This upright, 705 mm long between a motor cap on top and a foot below, guides a 14 kg laser head and bears 80 N m at the foot; 200 a year. In mm, d down from the top, y left of the middle, z forward of the back: two 15 mm rails at y ±52, z 14, M4 every 60 from d 18 to 558; screw bearing blocks on z 8, M5 at d 77/90, ±20 and 571/586, ±19, 4 mm dowels at d 90/586, ±11; sensors M3 at d 122.5/182.5/542.5, 33; cap M4 at y ±75, z 8/49; foot M6 at y ±50/±70, z 7.5; gusset M6 screws at d 620/675, ±33; on the back, screen arms M6 at d 190/252, ±68 and clips M4 at d 100/410/470, −55; earth M5 at d 630, 12. The carriage is 138 wide inside, with wings passing above z 55.5.

The shape is the same along its whole length, so it is an extrusion: about 140 m a year from one die. Milled from 160 x 55 mm bar, each piece would start at 17 kg and end near 4.4.

The section is an open trough, 160 mm wide, with an 8 mm floor, 5 mm walls and a raised shelf under each rail. The walls end at 55 mm, half a millimetre below the carriage's wings, and their thicker lips leave 1 mm beside its body.

Extruded faces are not true enough for rails. The shelves are drawn at 15.5 mm and milled to 14; a land for the bearing blocks is milled from 9 to 8 mm in the same set-up, so screw and rails agree in height. One rail fits against a milled shoulder. The other has 0.5 mm of room beside it, so it can be set parallel.

6063 extrudes well and takes threads.

The part in FreeCAD (millimetres):

```python
"""Column body, drawn lying on its back: x runs up the column and is 0 at the top end, so x = -d; y and z are as in the brief."""

import math
import FreeCAD as App
import Part
from FreeCAD import Vector

PITCH = {2: 0.4, 3: 0.5, 4: 0.7, 5: 0.8, 6: 1, 8: 1.25}  # ISO 261 coarse
CLEARANCE = {2: 2.4, 3: 3.4, 4: 4.5, 5: 5.5, 6: 6.6, 8: 9}  # ISO 273 medium
DOWEL_GRIP = 0.02
EDGE_BREAK = 0.3  # on the cut edges of the outer sheets and extrusions
FACES = {"+X": Vector(1, 0, 0), "-X": Vector(-1, 0, 0), "+Z": Vector(0, 0, 1), "-Z": Vector(0, 0, -1)}


def mouths(face, level, places):
    """Where the holes enter the piece."""
    if face[1] == "X":
        return [Vector(level, a, b) for a, b in places]
    return [Vector(a, b, level) for a, b in places]


def plain(d, face, level, places, depth):
    return [Part.makeCylinder(d / 2, depth, p, -FACES[face]) for p in mouths(face, level, places)]


def clear(m, face, level, places, depth):
    return plain(CLEARANCE[m], face, level, places, depth)


def tapped(m, face, level, places, depth, through=False):
    """Threads are plain, at their major diameter; a blind one has its pilot hole below it."""
    threads = plain(m, face, level, places, depth)
    if through:
        return threads
    pilots = plain(round(m - PITCH[m] + 0.001, 1), face, level, places, depth + 2 * PITCH[m])
    return [thread.fuse(pilot) for thread, pilot in zip(threads, pilots)]


def pinned(d, face, level, places, depth):
    """Reamed under size, to grip a dowel."""
    return plain(d - DOWEL_GRIP, face, level, places, depth)


def grid(firsts, seconds):
    return [(a, b) for a in firsts for b in seconds]


def both(half, middle=0):
    return (middle - half, middle + half)


def row(middle, pitch, count):
    return [middle + pitch * (k - (count - 1) / 2) for k in range(count)]


def mirrored(half):
    """The whole of an outline that is symmetric about its second axis."""
    return [*half, *[(-p[0], *p[1:]) for p in reversed(half)]]


TABLE_Z = 800  # height over the floor
COLUMN_X = 79
COLUMN_TOP_Z = 1520
AXIS_W = 160
AXIS_WALL = 5
AXIS_WALL_H = 55
AXIS_FLOOR = 8
SCREW_Z = 31  # screw and motor over the base; the side groove runs at the same height
SHELF_Y, SHELF_Z, RAIL_Y, RAIL_Z = 42.5, 15.5, 52, 14  # rail seats
RAIL_W = 15
RAIL_PITCH = 60
RAIL_FLOAT = 0.5  # room beside the second rail
LAND_Y, LAND_Z, RAW_FLOOR = 39, 9, 7.5  # a land for the bearing blocks, milled down to the floor's height with the rail seats
CARRIAGE_L = 156
BELLY_Y = 69
BUFFER_L = 10
SHOULDER_X = -86
HOUSING_X = -36
TAIL_T = 20
TOE_L = 10
TOE_Y = 19
SENSOR_Y = 33
SENSOR_EYE = 8.5
OVERRUN = 5  # from a limit sensor to its buffer
FLAG_L = 30
FOOT_T = 15


class Stage:
    def __init__(self, length, travel, rail_holes, leads):
        self.length = length
        self.travel = travel
        self.rail_holes = rail_holes
        self.leads = leads  # the way along x that the sensors' leads run


Z_STAGE = Stage(COLUMN_TOP_Z - TABLE_Z - FOOT_T, 400, 10, -1)
NEAR_END = -BUFFER_L - CARRIAGE_L / 2  # the carriage's middle against the motor cap's buffer


def tail_x(stage):
    return -2 * BUFFER_L - CARRIAGE_L - stage.travel - TAIL_T


def mid_x(stage):
    return NEAR_END - stage.travel / 2


def sensor_xs(stage):
    """Near limit, home and far limit: the flag's edge reaches each limit's eye before the carriage reaches the buffer."""
    near = NEAR_END + HOUSING_X + FLAG_L / 2 - OVERRUN + stage.leads * SENSOR_EYE
    return (near, near - 60, near - stage.travel - FLAG_L + 2 * OVERRUN)


CAP_CORNERS = grid(both(75), (8, 49))
FIXED_BOLTS, TAIL_BOLTS, TOE_BOLTS = grid((-4, 9), both(20)), grid([TAIL_T / 2], both(TOE_Y)), grid([TAIL_T + TOE_L / 2], both(TOE_Y))
Z_EARTH = (75 - Z_STAGE.length, 12)
GUSSET_UP = (30, 85)
ARM_ZS = (1268, 1330)
ARM_ROOT = both(68, COLUMN_X)
CLIP_X, MOTOR_CLIP_ZS, MONITOR_CLIP_Z = COLUMN_X + 55, (1050, 1420), 1110  # on the column's back


def body_holes(stage):
    return {
        "rails": tapped(4, "+Z", RAIL_Z, grid(row(mid_x(stage), RAIL_PITCH, stage.rail_holes), both(RAIL_Y)), 8),
        "fixed block": tapped(5, "+Z", AXIS_FLOOR, [(SHOULDER_X + x, y) for x, y in FIXED_BOLTS], AXIS_FLOOR, True),
        "tail block": tapped(5, "+Z", AXIS_FLOOR, [(tail_x(stage) + x, y) for x, y in TAIL_BOLTS + TOE_BOLTS], AXIS_FLOOR, True),
        "dowels": pinned(4, "+Z", AXIS_FLOOR, grid((SHOULDER_X - 4, tail_x(stage) + TAIL_T / 2), both(11)), AXIS_FLOOR),
        "sensors": tapped(3, "+Z", AXIS_FLOOR, grid(sensor_xs(stage), [SENSOR_Y]), AXIS_FLOOR, True),
        "motor cap": tapped(4, "+X", 0, CAP_CORNERS, 10),
    }


Z_BODY_HOLES = body_holes(Z_STAGE) | {
    "foot": tapped(6, "-X", -Z_STAGE.length, grid((*both(50), *both(70)), [7.5]), 14),
    "gussets": clear(6, "+Z", AXIS_FLOOR, grid([up - Z_STAGE.length for up in GUSSET_UP], both(SENSOR_Y)), AXIS_FLOOR),
    "arms": tapped(6, "-Z", 0, grid([z - COLUMN_TOP_Z for z in ARM_ZS], [COLUMN_X - x for x in ARM_ROOT]), SHELF_Z, True),
    "clips": tapped(4, "-Z", 0, grid([z - COLUMN_TOP_Z for z in (*MOTOR_CLIP_ZS, MONITOR_CLIP_Z)], [COLUMN_X - CLIP_X]), 8),
    "earth": tapped(5, "+Z", AXIS_FLOOR, [Z_EARTH], AXIS_FLOOR, True),
}
BODY_SECTION = mirrored([
    (AXIS_W / 2, 0, 0.5), (AXIS_W / 2, SCREW_Z - 1), (AXIS_W / 2 - 1, SCREW_Z), (AXIS_W / 2, SCREW_Z + 1), (AXIS_W / 2, AXIS_WALL_H, 0.5),
    (BELLY_Y + 1, AXIS_WALL_H, 0.5), (BELLY_Y + 1, 44, 1), (AXIS_W / 2 - AXIS_WALL, 39, 2), (AXIS_W / 2 - AXIS_WALL, SHELF_Z, 2),
    (SHELF_Y, SHELF_Z, 0.5), (SHELF_Y, RAW_FLOOR, 0.5), (LAND_Y, RAW_FLOOR, 0.4), (LAND_Y, LAND_Z, 0.5)])
RAIL_SEATS = [(SHELF_Y - 4, RAIL_Y + RAIL_W / 2), (-RAIL_Y - RAIL_W / 2 - RAIL_FLOAT, 4 - SHELF_Y)]


def outline(points, x):
    """The face, across the column at x, of a closed outline of corners (y, z) or (y, z, radius)."""
    corners = []
    for k, p in enumerate(points):
        here, before, after = (Vector(x, q[0], q[1]) for q in (p, points[k - 1], points[(k + 1) % len(points)]))
        if len(p) < 3:
            corners.append([here])
            continue
        r = p[2]
        back, on = (before - here).normalize(), (after - here).normalize()
        half = back.getAngle(on) / 2
        reach = r / math.tan(half)
        middle = (back + on).normalize() * (r / math.sin(half) - r)
        corners.append([here + back * reach, here + middle, here + on * reach])
    edges = []
    for corner, following in zip(corners, corners[1:] + corners[:1]):
        if len(corner) > 1:
            edges.append(Part.Arc(*corner).toShape())
        edges.append(Part.LineSegment(corner[-1], following[0]).toShape())
    return Part.Face(Part.Wire(edges))


def block(x0, x1, y0, y1, z0, z1):
    return Part.makeBox(x1 - x0, y1 - y0, z1 - z0, Vector(x0, y0, z0))


def break_edges(piece, length):
    """Breaks every cut edge at both ends of an extrusion."""
    ends = [e for e in piece.Edges if not -length + 1 < e.CenterOfMass.x < -1]
    return piece.makeChamfer(EDGE_BREAK, ends)


stage = Z_STAGE
holes = Z_BODY_HOLES

body = outline(BODY_SECTION, -stage.length).extrude(Vector(stage.length, 0, 0))
body = break_edges(body, stage.length)
for seat in RAIL_SEATS:
    body = body.cut(block(-stage.length, 0, *seat, RAIL_Z, SHELF_Z))
body = body.cut(block(-stage.length, 0, *both(LAND_Y), AXIS_FLOOR, LAND_Z))
body = body.removeSplitter()
for pattern in holes.values():
    body = body.cut(pattern)

result = body.removeSplitter()
Part.show(result)
```
